The rear axle swings on two rubber bushes. Please design the housing that joins each bush to the axle's swinging arm.

The bush's rubber measures 44.4 mm outside when free and is pressed into a 44 mm bore. Its steel core is 102 mm long and is clamped between two bracket cheeks 102.6 mm apart, which must never touch the housing. The arm is a steel tube of 45 mm diameter that meets the housing at right angles to the pivot's axis, at the middle of its length. The arm swings through about 8 degrees. Each pivot sees about 4 kN across its axis from potholes and braking, with spray and grit from the wheels. We need 4,000 a year.

Stock tube already has the right bore: 50 mm outside with a 3 mm wall leaves 44 mm, which squeezes the rubber by 0.4 mm across and so grips it. The housing is therefore a sawn length of S235, with no machining. It is welded to the arm and powder-coated, with the bore masked so that paint doesn't spoil the press fit.

The outside diameter also suits the joint. At 50 mm it is a little larger than the 45 mm arm, so the arm's hollowed end seats fully on it and a weld can run all round.

Length is a balance between support for the rubber and room at the cheeks. At 94 mm the housing ends about 4 mm from each cheek. The pressure on the bush stays low: 4,000 N / (44 x 94 mm) = 1 MPa.

The model, in CadQuery:

```python
"""Pivot sleeve."""

import cadquery as cq

PIVOT_LENGTH = 102
SLEEVE_DIAMETER = 50
SLEEVE_WALL = 3
length = PIVOT_LENGTH - 8

# A sawn length along x, about its middle.
result = (
    cq.Workplane("YZ")
    .circle(SLEEVE_DIAMETER / 2)
    .circle(SLEEVE_DIAMETER / 2 - SLEEVE_WALL)
    .extrude(length / 2, both=True)
)
```
